To meter granules of up to 6 mm out of a drone's hopper, a turning shutter opens and closes two opposite windows in a fixed deck. Each window spans radii of 39 to 60 mm and 54° of arc. The shutter turns through 60° on a 27.8 mm boss, driven by a pinion of module 2 with 17 teeth, 85 mm from the axis, which can put 10 N m on it when a granule jams. It slides on an acetal floor 4.25 mm below the deck, with 1.5 mm felt on the deck's underside pressing on it. Fertiliser dust is abrasive and corrosive. One per aircraft makes 300 a year.

Shutter and gear are one flat plate, which saves a joint in a space only 4.25 mm high. At 3 mm thick it squeezes the 1.5 mm felt by 0.25 mm when it lies on the floor.

The 85 mm centre distance gives 68 teeth and a 4:1 reduction. Its windows match the deck's and stand 60° away when shut, so 6° of solid plate lies between the edges: 4 mm at the inner radius. A jam's 10 N m puts 10 / 0.068 = 147 N on the teeth, little for module 2 in aluminium. Outside the windows 5.5 mm of metal remains under the teeth.

6061-T6 is laser-cut with its windows and 28.1 mm bore, then hobbed. The hob cuts teeth all round, though the stroke uses only a sixth of them. Hard anodising, 25 µm thick, resists scratching by granules. A backlash of 0.4 mm tolerates dust.

CAD program (FreeCAD, mm):

```python
"""Gate."""

import math
import FreeCAD as App
import Part
from FreeCAD import Vector

WINDOW_IN = 39
WINDOW_OUT = 60
WINDOW_ANGLE = 54
GATE_TRAVEL = 60
GATE_T = 3
GATE_HUB = 28
GATE_MODULE = 2
GATE_TEETH = 68


def polar(r, degrees, z=0):
    return Vector(r * math.cos(math.radians(degrees)), r * math.sin(math.radians(degrees)), z)


def bore(x, y, z0, z1, d):
    return Part.makeCylinder(d / 2, z1 - z0, Vector(x, y, z0))


def sector(r0, r1, degrees, z0, z1):
    """A window between two radii about +x."""
    turn = degrees / 2
    outline = Part.Wire([
        Part.LineSegment(polar(r0, -turn, z0), polar(r1, -turn, z0)).toShape(),
        Part.Arc(polar(r1, -turn, z0), polar(r1, 0, z0), polar(r1, turn, z0)).toShape(),
        Part.LineSegment(polar(r1, turn, z0), polar(r0, turn, z0)).toShape(),
        Part.Arc(polar(r0, turn, z0), polar(r0, 0, z0), polar(r0, -turn, z0)).toShape(),
    ])
    return Part.Face(outline).extrude(Vector(0, 0, z1 - z0))


def gear_face(module, teeth, backlash):
    """Involute teeth of 20 degrees, one of them on +x."""
    pitch = module * teeth / 2
    base, tip, root = pitch * math.cos(math.radians(20)), pitch + module, pitch - 1.25 * module

    def involute(r):
        return math.tan(math.acos(base / r)) - math.acos(base / r)

    def half(r):
        return math.degrees((math.pi * module - backlash) / 4 / pitch + involute(pitch) - involute(r))

    def at(r, side, tooth):
        return polar(r, 360 * tooth / teeth + side * half(r))

    middle, edges = (root + tip) / 2, []
    for k in range(teeth):
        edges += [
            Part.Arc(at(root, -1, k), at(middle, -1, k), at(tip, -1, k)).toShape(),
            Part.LineSegment(at(tip, -1, k), at(tip, 1, k)).toShape(),
            Part.Arc(at(tip, 1, k), at(middle, 1, k), at(root, 1, k)).toShape(),
            Part.LineSegment(at(root, 1, k), at(root, -1, k + 1)).toShape(),
        ]
    return Part.Face(Part.Wire(edges))


GATE_BACKLASH = 0.4

part = gear_face(GATE_MODULE, GATE_TEETH, GATE_BACKLASH).extrude(Vector(0, 0, GATE_T))
part = part.cut(bore(0, 0, -1, GATE_T + 1, GATE_HUB + 0.1))
window = sector(WINDOW_IN, WINDOW_OUT, WINDOW_ANGLE, -1, GATE_T + 1)
for angle in (-GATE_TRAVEL, 180 - GATE_TRAVEL):
    part = part.cut(window.rotated(Vector(0, 0, 0), Vector(0, 0, 1), angle))

result = part
Part.show(result)
```
